A controller board and the battery's plug go into an extruded aluminium body as one unit, from the front. Heights are from the ledges that carry the unit, lengths back from the body's front end.
- Ledges from 30 to 47 mm each side of centre. Beyond 44 mm, a rib 2.4 mm above them holds the edges down. Walls at ±47.
- M3 threads in the body's front face, at ±40, height 14.5. They are in the ends of the battery's two guides, which run the length of the body from ±36.5 to the walls, at heights 11 to 18. The front cap's gasket lies on this face beyond ±44.
- Board 80 × 180 mm, centred at 118, on six press-in stand-offs (4.2 mm holes) at ±36; lengths 32, 96 and 204. Its power transistors shed heat downward through soft pads.
- Four 6 mm motor leads rise at the body's front end and run back to the board, within ±28.
- The battery's front face stops at 240.4. A foam strip ahead of it works at 6 mm thick.
- Battery plug 22 × 11 mm, centred at height 28, floating 1 mm each way on two press-in posts at ±19 (4.2 mm holes). Its catches hold the battery with 60 N.
- One per machine, 1,000 a year.

The part has to carry heat as well as hold things, so it is aluminium. I laser-cut it from 2 mm 5052-H32, which bends well at a 2 mm inside radius, and form three flanges.

The floor is 92 mm wide. Its edges lie on the ledges with 0.4 mm of play under the rib, and heat passes into the body there. The rear corners taper, so it finds its way in.

At the front the floor becomes two arms, with 60 mm between them for the motor leads. Each arm ends in an ear that lies against the body's front face and takes one M3 screw, so the tray can't slide.

The rear flange is 70 mm wide and 42 mm high and stands 6 mm ahead of the battery, the foam's working thickness. Its opening of 24.4 × 13.4 mm lets the plug float 1 mm each way. Pulling the battery off bends the flange's root with 60 N × 26 mm. On a 70 × 2 mm section that is about 33 MPa, which is little for this alloy.

CAD program (build123d, mm):

```python
"""Tray. Z is the height from the ledges. Y runs to the rear from the middle of the body, whose front end is at Y = -222."""

from build123d import *

SIDES = (1, -1)  # left and right
BODY_L = 444
RAIL_Z = 77  # the ledges; this and GUIDE_Z are heights above the ground
GUIDE_Z = 91.5
GASKET_GAP = 1.2
CAP_Y = BODY_L / 2 + GASKET_GAP
HATCH_SEAT = 14
PACK_H = 56
PACK_L = 220
PACK_Y = CAP_Y + HATCH_SEAT + GASKET_GAP - PACK_L
PLUG_W = 22
PLUG_H = 11
PLUG_SCREW_X = 19
PLUG_FLOAT = 1
BUFFER = (40, 10, 8)
TRAY_T, TRAY_BEND, TRAY_X, TRAY_LEAD = 2, 2, 46, 20
TRAY_FRONT, TRAY_REAR = -196, PACK_Y - 0.75 * BUFFER[2]
TRAY_UPRIGHT = (70, 42)
TRAY_EAR_XS = (30, 43.5)
TRAY_EAR_H = 19
TRAY_SCREW_X = 40
BOARD_Y = -104
BOARD_SCREW_X, BOARD_SCREW_YS = 36, (-86, -22, 86)
CLEAR = {3: 3.4, 4: 4.5, 5: 5.5, 6: 6.6, 8: 9}  # ISO 273 clearance holes
STANDOFF_HOLE = 4.2
BOARD_HOLES = [(s * BOARD_SCREW_X, y) for y in BOARD_SCREW_YS for s in SIDES]
TRAY_OUT, TRAY_EAR_Y = TRAY_BEND + TRAY_T, BODY_L / 2 + TRAY_T


def angle_section(reach, high):
    """A flange of the tray: the bend and its leg, with the leg's outside at reach."""
    with BuildSketch() as flange:
        with Locations((reach - TRAY_OUT, TRAY_OUT)):
            Circle(TRAY_OUT)
            Circle(TRAY_BEND, mode=Mode.SUBTRACT)
            Rectangle(TRAY_OUT, TRAY_OUT, align=(Align.MIN, Align.MAX), mode=Mode.INTERSECT)
        with Locations((reach, TRAY_OUT)):
            Rectangle(TRAY_T, high - TRAY_OUT, align=(Align.MAX, Align.MIN))
    return flange.sketch


def tray_floor(front, rear):
    """The flat of the tray, with its two arms ending at front and its tongue at rear. The motors' leads come up between the arms."""
    tongue, root = TRAY_UPRIGHT[0] / 2, TRAY_REAR - 2 * TRAY_OUT
    with BuildSketch() as flat:
        Polygon((0, TRAY_FRONT), (TRAY_EAR_XS[0], TRAY_FRONT), (TRAY_EAR_XS[0], front), (TRAY_EAR_XS[1], front), (TRAY_EAR_XS[1], TRAY_FRONT - TRAY_LEAD / 2),
                (TRAY_X, TRAY_FRONT), (TRAY_X, root - TRAY_LEAD), (tongue, root), (tongue, rear), (0, rear), align=None)
        mirror(about=Plane.YZ)
        with Locations(*[(x, BOARD_Y + y) for x, y in BOARD_HOLES]):
            Circle(STANDOFF_HOLE / 2, mode=Mode.SUBTRACT)
    return flat.sketch


def plug_cutout():
    with BuildSketch() as holes:
        RectangleRounded(PLUG_W + 2 * PLUG_FLOAT + 0.4, PLUG_H + 2 * PLUG_FLOAT + 0.4, 0.5)
        with Locations(*[(s * PLUG_SCREW_X, 0) for s in SIDES]):
            Circle(STANDOFF_HOLE / 2)
    return holes.sketch


with BuildPart() as tray:
    extrude(tray_floor(TRAY_OUT - TRAY_EAR_Y, TRAY_REAR - TRAY_OUT), amount=TRAY_T, dir=(0, 0, 1))
    extrude(Plane.YZ * angle_section(TRAY_REAR, TRAY_UPRIGHT[1]), amount=TRAY_UPRIGHT[0] / 2, both=True)
    for s in SIDES:
        ear = Plane((s * sum(TRAY_EAR_XS) / 2, 0, 0), x_dir=(0, -1, 0), z_dir=(-1, 0, 0))
        extrude(ear * angle_section(TRAY_EAR_Y, TRAY_EAR_H), amount=(TRAY_EAR_XS[1] - TRAY_EAR_XS[0]) / 2, both=True)
    with BuildSketch(Plane.XZ.offset(BODY_L / 2)):
        with Locations(*[(s * TRAY_SCREW_X, GUIDE_Z - RAIL_Z) for s in SIDES]):
            Circle(CLEAR[3] / 2)
    extrude(amount=TRAY_T, mode=Mode.SUBTRACT)
    with BuildSketch(Plane.XZ.offset(-TRAY_REAR)):
        with Locations((0, PACK_H / 2)):
            add(plug_cutout())
    extrude(amount=TRAY_T, mode=Mode.SUBTRACT)

result = tray.part
```
